This base anchors a robot arm to a floor plate with four M16 threads on a 290 mm square; it never moves, so its mass matters little. Measured from the floor at the arm's upright axis, a reducer stands on it at z = 225 with a 176 mm spigot, 5 mm deep, and six M14 bolts on a 140 mm circle that bring 2,900 N·m of tilting moment; under it a pipe's 76 mm flange rests at z = 218, and cables must run into that pipe, without rubbing, from a socket plate at x = −180 held by M5 screws at y = ±81, z = 42, 115 and 188. A 32 mm stop post at y = −152 reaches down to z = 170 and takes 16 kN sideways at z = 285, grease leaves the reducer at y = 74, a loose 8 mm pin through the turret above drops into the base's top at x = y = −98 to set the upright axis's zero, and 1,500 bases are needed a year.

Mass is free here, so grey iron suits: it is stiff, cheap to cast and holds threads well. One sand core forms the inside, and the opening behind the socket plate is milled to size.

The tilting moment puts 4 × 2,900 / (6 × 0.14) = 13.8 kN on the worst M14 bolt. The crown is 41 mm thick under the reducer, so 28 mm of thread fits in blind holes. Below it a drum with walls about 23 mm thick runs down to a 343 mm square foot, which carries the four floor holes.

A cast cone narrows from 108 to 70 mm under the pipe and leads the cables toward its mouth. The stop post gets a pier of its own on the drum's side, with a socket 60 mm deep and a set screw. A drilled way takes the grease to a port in the drum's wall.

Both ends are turned, so the reducer's seat is true to the foot. The socket plate's face is milled, the post's socket is bored and the zero pin's hole is reamed. The rest is drilled, tapped and painted.

The model, in build123d:

```python
"""Base."""

import math
from functools import cache
from typing import NamedTuple
from build123d import *

class Holes(NamedTuple):
    """Like holes in the face that looks toward side. Places on a face are (y, z), (x, z) or (x, y)."""
    side: str
    level: float
    places: list
    d: float
    depth: float
    kind: str = "through"  # or "blind", "reamed", "tapped", "tapped through"
    sink: tuple = ()  # counterbore over the face: diameter, height
    pitch: float = 0  # of a fine or pipe thread


class Bore(NamedTuple):
    """A stepped bore; each step is (diameter, level of its floor, lead-in chamfer)."""
    side: str
    level: float
    place: tuple
    steps: list


class Pocket(NamedTuple):
    """A milled room over the floor at level; corners are (u, v, radius)."""
    side: str
    level: float
    height: float
    corners: list


class Recess(NamedTuple):
    """A milled ring between two diameters; the boss that stays in it has that lead-in."""
    side: str
    level: float
    place: tuple
    inner: float
    outer: float
    floor: float
    lead: float = 0


def polar(radius, angle, centre=(0, 0)):
    return centre[0] + radius * math.cos(math.radians(angle)), centre[1] + radius * math.sin(math.radians(angle))


def circle(d, count, first=0, centre=(0, 0)):
    """Places evenly spaced on a bolt circle."""
    return [polar(d / 2, first + 360 * k / count, centre) for k in range(count)]


def oblong(u0, u1, v0, v1, radius=0):
    return [(u0, v0, radius), (u1, v0, radius), (u1, v1, radius), (u0, v1, radius)]


def grid(us, vs):
    return [(u, v) for u in us for v in vs]


DRAFT, CAST_FILLET = 1.5, 4
FOOT, FOOT_HEIGHT = 343, 25
BASE_D, BASE_TOP, STOCK = 310, 230, 3
PANEL_BOX = oblong(-188, -100, -96, 96, 14)
PANEL_BOX_TOP = 205
STOP_PIER = oblong(-46, 46, -186, -135, 16)  # takes the J1 stop post
TURRET_BOTTOM = 297
PITCH = {3: 0.5, 4: 0.7, 5: 0.8, 6: 1, 8: 1.25, 10: 1.5, 12: 1.75, 14: 2}
MASTER_PIN = 8  # a loose pin through two reamed holes, one here and one in the turret above, gives J1, the upright axis, its reference
BASE_ROOM_D, BASE_ROOM_TOP, J1_CARRIER_FOOT = 264, 184, 225
BASE_FUNNEL = 28  # a cast cone leads the harness into the J1 pipe
J1_CARRIER_D = 176
J1_PIPE_FOOT = 218
BASE_SEAT = Bore("+Z", BASE_TOP, (0, 0), [(J1_CARRIER_D, J1_CARRIER_FOOT, 0.5), (76, J1_PIPE_FOOT, 1), (70, BASE_ROOM_TOP - 1, 0)])
FLOOR_HOLES = Holes("+Z", 22, grid((-145, 145), (-145, 145)), 18, 22, sink=(34, 4))
LOCATING_HOLES = Holes("+Z", FOOT_HEIGHT, grid((-156, 156), (-112, 112)), 8, FOOT_HEIGHT)
LIFTING_TAPS = Holes("+Z", 23, grid((-104, 104), (-152, 152)), 12, 23, "tapped through", (31, 3))  # for eyebolts DIN 580 M12 or fork brackets
J1_CARRIER_TAPS = Holes("+Z", J1_CARRIER_FOOT, circle(140, 6), 14, 28, "tapped")
STOP_RADIUS = 152
STOP_SLEEVE = (24, 32, 20)
STOP_POST_FOOT = 170
STOP_SOCKET = Bore("+Z", BASE_TOP, (0, -STOP_RADIUS), [(STOP_SLEEVE[1], STOP_POST_FOOT, 1)])
STOP_SCREW_TAP = Holes("-Y", -182, [(0, 200)], 8, 15, "tapped through")
J1_MASTER_HOLES = [Holes(side, level, [(-98, -98)], MASTER_PIN, depth, "reamed") for side, level, depth in (("+Z", BASE_TOP, 12), ("-Z", TURRET_BOTTOM, 44))]
PANEL_FACE = -180
PANEL_WINDOW = Pocket("-X", -162, 18, oblong(-70, 70, 42, 180, 10))
PANEL_TAPS = Holes("-X", PANEL_FACE, grid((-81, 81), (42, 115, 188)), 5, 10, "tapped")
J1_DRAIN = Holes("+Z", J1_CARRIER_FOOT, [(0, 74)], 7, 23, "blind")
J1_DRAIN_PORT = Holes("+Y", 151, [(0, 208)], 10, 11, "tapped", pitch=1)
J1_DRAIN_WAY = Holes("+Y", J1_DRAIN_PORT.level, J1_DRAIN_PORT.places, 8.5, 82, "blind")
WAY = {"+X": Vector(1, 0, 0), "-X": Vector(-1, 0, 0), "+Y": Vector(0, 1, 0), "-Y": Vector(0, -1, 0), "+Z": Vector(0, 0, 1), "-Z": Vector(0, 0, -1)}


def point(side, level, u=0, v=0):
    return Vector({"X": (level, u, v), "Y": (u, level, v), "Z": (u, v, level)}[side[1]])


def seat(side, level, place=(0, 0), turn=0):
    """The place on a face, with z toward side."""
    return Plane(point(side, level, *place), x_dir=point(side, 0, 1, 0), z_dir=WAY[side]).location * Rot(0, 0, turn)


def outline(side, level, corners):
    """A sketch of lines and arcs from corners (u, v) or (u, v, radius)."""
    tips, arcs, edges = [point(side, level, *c[:2]) for c in corners], [], []
    for k, (tip, corner) in enumerate(zip(tips, corners)):
        back, on = (tips[k - 1] - tip).normalized(), (tips[(k + 1) % len(tips)] - tip).normalized()
        radius, half = sum(corner[2:]), math.radians(back.get_angle(on)) / 2
        if radius:
            run, rise = radius / math.tan(half), radius / math.sin(half) - radius
            arcs.append([tip + back * run, tip + (back + on).normalized() * rise, tip + on * run])
        else:
            arcs.append([tip])
    for before, bend in zip([arcs[-1], *arcs], arcs):
        if (bend[0] - before[-1]).length > 1e-6:
            edges.append(Edge.make_line(before[-1], bend[0]))
        if len(bend) > 1:
            edges.append(Edge.make_three_point_arc(*bend))
    face = Face(Wire(edges))
    return face if face.normal_at().dot(WAY[side]) > 0 else outline(side, level, corners[::-1])


def chamfered(profile):
    """The (radius, z) of a turned profile, given as (diameter, z) or (diameter, z, chamfer)."""
    tips, found = [Vector(p[0] / 2, p[1]) for p in profile], []
    for k, (tip, given) in enumerate(zip(tips, profile)):
        near = (tips[k - 1], tips[(k + 1) % len(tips)])
        found += [tip + (other - tip).normalized() * given[2] for other in near] if sum(given[2:]) else [tip]
    return [(p.X, p.Y) for p in found]


def section(profile):
    """The sketch of a turned profile, to be revolved about z."""
    return outline("-Y", 0, chamfered(profile))


def turned(profile, place=Location()):
    return Solid.revolve(section(profile), 360, Axis.Z).moved(place)


def drafted(axis, parting, low, high, corners, edge=3, lean=DRAFT):
    """A cast block that tapers both ways from its parting, with rounded ends; with a negative lean it widens."""
    with BuildPart() as block:
        for side, end in (("+" + axis, high), ("-" + axis, low)):
            if end != parting:
                with BuildPart() as half:
                    extrude(outline(side, parting, corners), abs(end - parting))
                    draft(half.faces().filter_by(Plane(seat(side, 0)), reverse=True), Plane(seat(side, parting)), lean)
                    if edge:
                        fillet(half.faces().sort_by(Axis((0, 0, 0), WAY[side]))[-1].edges(), edge)
    return block.part


def inside_corners(part, least=20):
    """The hollow edges of a body, where its skin turns by more than that many degrees."""
    sides = {}
    for face in part.faces():
        for edge in face.edges():
            sides.setdefault(edge, []).append(face.normal_at(edge @ 0.5))
    return [edge for edge, (a, *others) in sides.items() for b in others if a.get_angle(b) > least and part.is_inside(edge @ 0.5 + (a - b).normalized() * 0.3)]


def pitch_of(holes):
    return holes.pitch or PITCH[holes.d]


def drill_size(holes):
    """Diameter and full depth of the drilled hole under a thread or a reamer."""
    if holes.kind.startswith("tapped"):
        return round(holes.d - pitch_of(holes) + 0.01, 1), holes.depth + 2 * pitch_of(holes) * (holes.kind == "tapped")
    return (holes.d - 0.2, holes.depth + 1) if holes.kind == "reamed" else (holes.d, holes.depth)


def removed(feature):
    """The solids that a group of holes, a bore, a recess or a pocket takes away."""
    if isinstance(feature, Recess):
        _, level, _, inner, outer, floor, lead = feature
        profile = [(inner - 2 * lead, 0)] * bool(lead) + [(inner, -lead), (inner, -abs(floor - level)), (outer, -abs(floor - level)), (outer, 0)]
        return [turned(profile, seat(feature.side, level, feature.place))]
    if isinstance(feature, Pocket):
        return [Solid.extrude(outline(feature.side, feature.level, feature.corners), WAY[feature.side] * feature.height)]
    if isinstance(feature, Bore):
        profile, mouth = [(0, 0)], 0
        for d, floor, lead in feature.steps:
            depth = -abs(floor - feature.level)
            profile += [(d + 2 * lead, mouth)] * bool(lead) + [(d, mouth - lead), (d, depth)]
            mouth = depth
        return [turned(profile + [(0, mouth)], seat(feature.side, feature.level, feature.place))]
    drill, deep = drill_size(feature)
    top = [(0, feature.sink[1]), feature.sink, (feature.sink[0], 0)] if feature.sink else [(0, 0)]
    core = [(drill, -feature.depth), (drill, -deep)] * (deep > feature.depth)
    tip = 0 if "through" in feature.kind else drill / 2 * math.tan(math.radians(20))
    hole = turned(top + [(feature.d, 0), (feature.d, -feature.depth)] + core + [(0, -deep - tip)])
    return [hole.moved(place) for place in seats(feature)]


def machine(*features):
    """Cuts holes, bores and pockets in the part that is being built."""
    if features:
        add([solid for feature in features for solid in removed(feature)], mode=Mode.SUBTRACT)


def face_off(side, level):
    """Faces the part that is being built down to level."""
    split(bisect_by=Plane(seat(side, level)), keep=Keep.BOTTOM)


def seats(holes, lift=0):
    return [seat(holes.side, holes.level, place) * Pos(0, 0, lift) for place in holes.places]


@cache
def base_skin():
    top = BASE_TOP + STOCK
    with BuildPart() as skin:
        add(drafted("Z", -STOCK, -STOCK, FOOT_HEIGHT, oblong(-FOOT / 2, FOOT / 2, -FOOT / 2, FOOT / 2, 28), 2))
        add(drafted("Z", -STOCK, -STOCK, PANEL_BOX_TOP, PANEL_BOX, 2))
        revolve(section([(0, 0), (BASE_D, 0), (BASE_D - 10, top), (0, top)]), Axis.Z)
        fillet(inside_corners(skin.part), CAST_FILLET)
        add(drafted("Z", -STOCK, -STOCK, top, STOP_PIER, 0))
    return skin.part


BASE_CORE_D = 52


@cache
def base_room():
    with BuildPart() as room:
        revolve(section([(0, -STOCK), (BASE_ROOM_D, -STOCK), (BASE_ROOM_D - 10, BASE_ROOM_TOP, 20), (BASE_CORE_D, BASE_ROOM_TOP, BASE_FUNNEL),
                         (BASE_CORE_D, BASE_TOP + STOCK), (0, BASE_TOP + STOCK)]), Axis.Z)
        extrude(outline("+Z", 30, oblong(-166, -90, -73, 73, 8)), BASE_ROOM_TOP - 31)
    return room.part


with BuildPart() as base:
    add(base_skin())
    add(base_room(), mode=Mode.SUBTRACT)
    for side, level in (("-Z", 0), ("+Z", BASE_TOP), ("-X", PANEL_FACE)):
        face_off(side, level)
    machine(BASE_SEAT, FLOOR_HOLES, LOCATING_HOLES, LIFTING_TAPS, J1_CARRIER_TAPS, PANEL_WINDOW, PANEL_TAPS)
    machine(STOP_SOCKET, STOP_SCREW_TAP, J1_MASTER_HOLES[0], J1_DRAIN, J1_DRAIN_PORT, J1_DRAIN_WAY)

result = base.part
```
